A cabinet door has no knob. Users hook their fingers behind its free edge, where the cabinet's front right corner is cut away. Please design the piece that closes this cut-away from the inside, so that fingers find room but no gap or sharp edge.

Datum: the cabinet's front face, its right side face, and the lower end of the cut-away.
- Front sheet, 1.5 mm: cut away 15 mm in from the side, over a height of 205 mm.
- Side sheet, 1.5 mm: cut away 17 mm deep between heights 13 and 192 mm, sloping out to the front sheet's rear face at heights 0 and 205.
- The door's rear edge hangs 3 mm ahead of the front face.
- Inside, another sheet stands 22 mm from the side face.

It sees only knocks from fingers, and joins a painted steel cabinet. 800 a year.

The cabinet is painted steel, so the recess is 1.5 mm DC01 too: it can be welded in, ground and coated with the rest, and the joints disappear.

It is laser-cut and bent into a floor, one wall and two ramps. The floor lies 17 mm behind the front face, which gives 20 mm behind the door's edge for fingertips. It meets the side sheet's cut edge flush, and butts against that sheet's inner face.

The wall stands 15 mm in from the side, in line with the front sheet's cut edge, and starts behind that sheet. Its thickness takes it to 16.5 mm, so 5.5 mm stay free to the sheet further in.

At both ends the floor ramps forward over 13 mm of height. Fingers slide out along a slope there and meet no square pocket that collects dirt. The ramps run 1.5 mm past the start of the fold, up to the wall's face, and the wall's ends are cut to the ramps' slope and lap half the thickness of their edges. Ramps that stopped at the fold, beside wall ends that only tapered toward them, would leave a slit 1.5 mm wide at the front and about 3 mm at the floor, with cut sheet edges where fingers go. The seam and the small relief at each end of the fold, about 2 mm, are welded shut and ground.

The part in OpenSCAD (millimetres):

```openscad
// Finger recess.
// x = 0 is the cabinet's middle, and its right side face is at x = 190.
// y = 0 is the front face, and y runs toward the back.
// The lower end of the cut-away is at z = 110.

$fn = 96;

T = 1.5;
M = T / 2;     // from a face to the middle of the sheet
BEND = 2 * T;  // outside radius
HALF = 190;

// finger recess
RECESS_X = 175;
RECESS_DEEP = 17;
RECESS_Z = [110, 315];
RECESS_RAMP = 13;

low = RECESS_Z[0];
high = RECESS_Z[1];
y = RECESS_DEEP + M;
slope = RECESS_RAMP / (RECESS_DEEP - T);  // of the ramps

function heading(a, b) = atan2(b[1] - a[1], b[0] - a[0]);
function left(h) = [-sin(h), cos(h)];

// Arc round the corner b, at a distance d to the left of the middle line
function bend(a, b, c, radius, d) =
    let (
        h = heading(a, b),
        turn = atan2(cross(b - a, c - b), (b - a) * (c - b)),
        way = sign(turn),
        setback = radius * tan(abs(turn) / 2),
        centre = b - setback * [cos(h), sin(h)] + way * radius * left(h),
        steps = ceil($fn * abs(turn) / 360)
    )
    [for (i = [0 : steps]) centre - (way * radius - d) * left(h + turn * i / steps)];

// One face of the sheet, at a distance d to the left of the middle line
function face(middle, radius, d) =
    let (n = len(middle))
    [
        middle[0] + d * left(heading(middle[0], middle[1])),
        for (i = [1 : n - 2]) each bend(middle[i - 1], middle[i], middle[i + 1], radius, d),
        middle[n - 1] + d * left(heading(middle[n - 2], middle[n - 1]))
    ];

// Sheet folded along its middle line, from start to end along z
module bent(middle, start, end, t = T) {
    radius = 1.5 * t;
    right_face = face(middle, radius, -t / 2);
    translate([0, 0, start])
        linear_extrude(end - start)
            polygon(concat(
                face(middle, radius, t / 2),
                [for (i = [len(right_face) - 1 : -1 : 0]) right_face[i]]
            ));
}

union() {
    // floor with a ramp at each end; the ramps reach the side wall's face
    difference() {
        rotate([90, 0, 90])
            bent([
                [T + M, low - 0.3],
                [y, low + RECESS_RAMP - 0.3],
                [y, high - RECESS_RAMP + 0.3],
                [T + M, high + 0.3]
            ], RECESS_X, HALF - T);
        // room for the fold, with a relief of 0.5 at each end
        translate([RECESS_X - 1, 0, low + RECESS_RAMP + 0.5])
            cube([T + 1, RECESS_DEEP + BEND, high - low - 2 * RECESS_RAMP - 1]);
    }

    // floor folded into the side wall
    bent([[HALF - T, y], [RECESS_X - M, y], [RECESS_X - M, T]],
         low + RECESS_RAMP + 1, high - RECESS_RAMP - 1);

    // side wall; its ends follow the middle of the ramps' edges, up to the fold
    rotate([90, 0, 90])
        translate([0, 0, RECESS_X - T])
            linear_extrude(T)
                polygon([
                    [T, low - 0.3 - M * slope],
                    [RECESS_DEEP - T, low + RECESS_RAMP - 0.3 - (T + M) * slope],
                    [RECESS_DEEP - T, high - RECESS_RAMP + 0.3 + (T + M) * slope],
                    [T, high + 0.3 + M * slope]
                ]);
}
```
